The outer panel of a drone's left wing needs its upper surface, from the leading edge back to the aileron. With x outboard from the panel's inner end and y aft from the leading edge, the section is NACA 3412 with its trailing edge thickened, the chord falls from 292 mm to 224 mm at x = 755 mm, and the skin lies on 10 mm rims at both ends, ribs at x = 185, 377 and 545 mm, a 4 mm tube just behind the leading edge and a web whose rear face is at y = 185 mm. Spars carry the bending; the skin carries air load of about 310 Pa at 1 g, stands in summer sun, and is made four times a year.

Since the spars take the bending, the skin has to hold the aerofoil, pass air load to the ribs and, closed by the lower skin and the web, stiffen the panel against twist. I form it from ABS with a 1 mm wall, which keeps it light and needs only a simple former at this volume.

It ends on the chord plane at the leading edge. The upper surface has no undercut there and lifts straight off. The glue joint to the lower skin falls over the tube, which backs it.

The skin is 754.6 mm long, 0.2 mm short at each end so that it drops between its neighbours. Its rear edge is at 185.5 mm, half a millimetre past the web, so the web's whole edge is covered.

The weak point is heat. Over the longest free bay, about 199 mm, ABS grows some 0.9 mm in 50 K and will ripple. That costs smoothness and some of the stiffness against twist, not strength.

CAD program (FreeCAD, mm):

```python
"""Left upper skin. x is counted from the aircraft's middle, so the panel's inner end lies at x = 655; y runs aft from the leading edge, z up."""

import math
import FreeCAD as App
import Part
from FreeCAD import Vector

SEAM, GLUE = 0.2, 0.15  # gap on each side of a seam; glue line
BOOM_X, POD_X, TIP_X, SADDLE_HALF = 635, 1450, 1410, 20
CHORDS = [(0, 322), (BOOM_X, 294), (POD_X, 220)]  # station, chord
WING_FOIL = (0.12, 0.03, 0.9)  # NACA 3412, and what each face gains at the trailing edge
SKIN = 1
SKIN_END = 185.5


def block(x, y, z):
    """A box between two values on each axis."""
    return Part.makeBox(abs(x[1] - x[0]), abs(y[1] - y[0]), abs(z[1] - z[0]), Vector(min(x), min(y), min(z)))


def chord_at(x):
    (x0, c0), (x1, c1) = CHORDS[:2] if abs(x) <= BOOM_X else CHORDS[1:]
    return c0 + (c1 - c0) * (abs(x) - x0) / (x1 - x0)


def foil_z(y, chord, side, kind=WING_FOIL):
    """Height of the upper (side 1) or lower (-1) face of a NACA four-digit section."""
    thick, camber, edge = kind
    u = min(max(y / chord, 0), 1)
    mean = camber * (1 - ((u - 0.4) / (0.4 if u < 0.4 else 0.6)) ** 2)
    half = 5 * thick * (0.2969 * math.sqrt(u) - 0.126 * u - 0.3516 * u ** 2 + 0.2843 * u ** 3 - 0.1015 * u ** 4)
    return chord * (mean + side * half) + side * edge * u


def foil_face(x, chord, side, inset, end, kind):
    """The curve of one face from the leading edge to y = end, drawn in by inset."""
    points = [Vector(x, inset, 0)]
    for k in range(1, 17):
        y = end * (1 - math.cos(k * math.pi / 32))
        slope = (foil_z(y, chord, side, kind) - foil_z(y - 0.01, chord, side, kind)) / 0.01
        points.append(Vector(x, y, foil_z(y, chord, side, kind)) + Vector(0, slope * (k < 16), -1).normalize() * (side * inset))
    curve = Part.BSplineCurve()
    curve.interpolate(Points=points, Parameters=[float(k) for k in range(17)])
    return curve


def half_wing(stations, side, inset, skirt):
    """What lies under one skin, with a drafted skirt that runs on past the chord plane."""
    sections = []
    for x in stations:
        face = foil_face(x, chord_at(x), side, inset, chord_at(x) - inset, WING_FOIL)
        first, last = face.FirstParameter, face.LastParameter
        length = face.length()
        # the strips are shares of the curve's length
        cuts = [first, *[face.parameterAtDistance(s * length, first) for s in FOIL_STRIPS[1:-1]], last]
        strips = [face.toShape(a, b) for a, b in zip(cuts, cuts[1:])]
        front, back = face.value(first), face.value(last)
        foot = [back, Vector(x, back.y + skirt / 10, -side * skirt), Vector(x, inset - skirt / 10, -side * skirt), front]
        sections.append(Part.Wire([*strips, *Part.makePolygon(foot).Edges]))
    return Part.makeLoft(sections, True, True)


FOIL_STRIPS = (0, 0.02, 0.05, 0.1, 0.16, 0.23, 0.3, 0.38, 0.46, 0.55, 0.65, 0.76, 0.88, 1)
OUTER_X = (BOOM_X + SADDLE_HALF, TIP_X)


def skin(stations, side, end=400):
    piece = half_wing(stations, side, 0, 2)
    piece = piece.common(block((stations[0] + SEAM, stations[-1] - SEAM), (-10, end), (side * GLUE / 2, side * 50)))
    return piece.cut(half_wing(stations, side, SKIN, 3))


def make_left_upper_skin():
    return skin(OUTER_X, 1, SKIN_END)


result = make_left_upper_skin()
Part.show(result)
```
